- The gripping surface of a cable dolly's drive wheel, changed when worn.
- Sits on a metal core 92 mm in diameter and 16 mm wide, between two bolted side rings of 104 mm outside diameter that close down to 16 mm apart.
- Drives on a 6 mm sheathed rope, whose centre must run at a radius of 56 mm.
- The rope presses with 475 N toward the axle.
- It must pass 108 N along the rope without slipping, also when wet. Assume a friction of 0.15 wet.
- A fixed guard leaves room up to a radius of 63 mm.
- Outdoors, up to 11 m/s.
- 20 a year, with no money for moulds.

In a round groove the wet rope would grip with only about 475 x 0.15 = 71 N, short of the 108 N asked. So the groove is a vee of 44 degrees. The rope wedges on its flanks, and the grip becomes 475 / sin 22 x 0.15 = 190 N. For that to work the rope must never touch bottom: the root has a radius of 2 mm, smaller than the rope's 3, and lies 1.7 mm below it.

The outside is 120 mm on the core, which puts the rope 1 mm below the rim and leaves 3 mm to the guard.

Polyurethane of 95 Shore A is firm enough to hold the vee's shape and still grips. It is turned from tube, as no mould is to be paid for. The bore is 90 mm, stretched over the 92 mm core, and the width is 16.4 mm, so that the side rings squeeze it. Stretch and squeeze hold it without glue, and a worn tyre comes off with one ring.

Groove and outside are turned last, with the tyre stretched on a 92 mm mandrel and squeezed to 16 mm between two 104 mm cheeks, as it sits on the wheel. Turned on a loose tyre, both would be pushed out by about 1 mm by the 2 mm on the bore: the rope would run at 57 mm, with only 2 mm left to the guard. So the program gives bore and width as they are on the loose tyre, and groove and outside as they are on the mandrel, where they are also measured.

The part in CadQuery (millimetres):

```python
"""Tyre."""

import math
import cadquery as cq


def sin(degrees):
    return math.sin(math.radians(degrees))


def cos(degrees):
    return math.cos(math.radians(degrees))


LEAD_IN = 0.3
ROPE_D = 6
GROOVE_R, GROOVE_FLARE = ROPE_D / 2 + 0.1, 22
TYRE_D, TYRE_ROPE, TYRE_W, CORE_D = 120, 56, 16, 92
TYRE_SQUEEZE, WEDGE_R = 0.2, 2  # the tyre's groove is a vee: the rope wedges on its flanks, clear of the root
TYRE_ROOT = TYRE_ROPE - (ROPE_D / 2 - WEDGE_R) / sin(GROOVE_FLARE) - WEDGE_R


def half_section(points):
    """The half section of a round piece, from (radius, height) corners."""
    return cq.Workplane("XZ").polyline(points).close()


def sleeve_section(bore, outside, z0, z1, edge=LEAD_IN):
    r0, r1 = bore / 2, outside / 2
    return half_section([(r0 + edge, z0), (r1 - edge, z0), (r1, z0 + edge), (r1, z1 - edge), (r1 - edge, z1), (r0 + edge, z1), (r0, z1 - edge), (r0, z0 + edge)])


def rope_groove(root, rim, radius=GROOVE_R):
    """The section of a round-bottomed groove with flared flanks."""
    foot = (root + radius * (1 - sin(GROOVE_FLARE)), radius * cos(GROOVE_FLARE))
    mouth = (rim + 1, foot[1] + (rim + 1 - foot[0]) * math.tan(math.radians(GROOVE_FLARE)))
    return (
        cq.Workplane("XZ")
        .moveTo(*foot)
        .threePointArc((root, 0), (foot[0], -foot[1]))
        .lineTo(mouth[0], -mouth[1])
        .lineTo(*mouth)
        .close()
    )


TYRE_BORE = CORE_D - 2  # stretched over the core, and squeezed between the rings

# Bore and width are those of the loose tyre. Groove and outside are turned last, to these sizes, on a 92 mm mandrel between cheeks 16 mm apart
tyre = (
    sleeve_section(TYRE_BORE, TYRE_D, -TYRE_W / 2 - TYRE_SQUEEZE, TYRE_W / 2 + TYRE_SQUEEZE, 0.8)
    .revolve(360, (0, 0, 0), (0, 1, 0))
    .cut(rope_groove(TYRE_ROOT, TYRE_D / 2, WEDGE_R).revolve(360, (0, 0, 0), (0, 1, 0)))
)

result = tyre
```
